Design the nut that draws a bicycle's front brake against the fork crown from behind.

- The crown has an 8 mm bore from its rear face, at least 15 mm deep. The nut goes into this bore and pulls on the rear face.
- The brake's bolt is M6 x 1. Its end lies 2 to 5.1 mm inside the rear face, depending on the crown, and its thread runs 22 mm forward from there.
- At least 6 mm of full thread must engage on every crown.
- A 5 mm hexagon key tightens it to 8 N m, from behind.
- It is exposed to spray from the wheel and to road salt.
- 60,000 a year.

A body of 7.9 mm enters the 8 mm bore, and a 10 mm head, 2.4 mm high, rests on the crown. The body reaches 12.1 mm in, which fits the 15 mm bore. With the bolt's end 5.1 mm deep, that leaves 7 mm of overlap, or 6.4 mm of full thread after the bolt's 0.6 mm chamfer. A body 1 mm shorter would engage only 5.4 mm and miss the 6 mm of full thread by 0.6 mm.

The thread runs 11 mm, right through to the socket, whose 5.1 mm flats would stop the bolt. With its end 2 mm deep, the bolt comes 10.1 mm in and stays 0.9 mm clear of them. The socket is 3.5 mm deep with a countersunk mouth to lead the key in.

At 8 N m the pull is about 8 / (0.2 × 0.006) = 6.7 kN. The wall round the thread is only 0.95 mm, or 21 mm² of section, so it carries about 320 MPa. That calls for hardened steel. I use 23MnB4, headed with its socket, pierced, tapped, hardened and chromed.

CAD program (CadQuery, mm):

```python
"""Recessed nut. z = 0 is its front end, inside the crown, and z runs to the rear; the head's shoulder, at NUT_L - NUT_HEAD_H, rests on the crown's rear face."""

import cadquery as cq

SOCKET_AF, SOCKET_MOUTH, SOCKET_LEAD = 5.1, 6.4, 0.5  # for a 5 mm hexagon key; 5.08 when plated, as in ISO 4762
MOUNT_D = 6
NUT_L = 14.5
NUT_D = 7.9
NUT_HEAD_D = 10
NUT_HEAD_H = 2.4
NUT_SOCKET_DEPTH = 3.5
NUT_THREAD_L = NUT_L - NUT_SOCKET_DEPTH  # tapped right through to the socket


def socket_mouth(top):
    """Profile of the countersink that leads a key into its socket, in to the axis."""
    return [(SOCKET_MOUTH / 2, top), (SOCKET_AF / 2 - 0.1, top - SOCKET_LEAD), (0, top - SOCKET_LEAD)]


def nut_outside():
    shoulder = NUT_L - NUT_HEAD_H
    return [
        (NUT_D / 2 - 0.3, 0),
        (NUT_D / 2, 0.3),
        (NUT_D / 2, shoulder),
        (NUT_HEAD_D / 2, shoulder),
        (NUT_HEAD_D / 2, NUT_L - 0.7),
        (NUT_HEAD_D / 2 - 0.7, NUT_L),
    ]


socket = (
    cq.Workplane("XY", origin=(0, 0, NUT_L))
    .polygon(6, SOCKET_AF, circumscribed=True)
    .extrude(-NUT_SOCKET_DEPTH)
    .rotate((0, 0, 0), (0, 0, 1), 30)
)
thread = cq.Workplane("XY").circle(MOUNT_D / 2).extrude(NUT_THREAD_L)

nut = (
    cq.Workplane("XZ")
    .polyline([(0, 0), *nut_outside(), *socket_mouth(NUT_L)])
    .close()
    .revolve(360, (0, 0, 0), (0, 1, 0))
    .cut(socket)
    .cut(thread)
)

result = nut
```
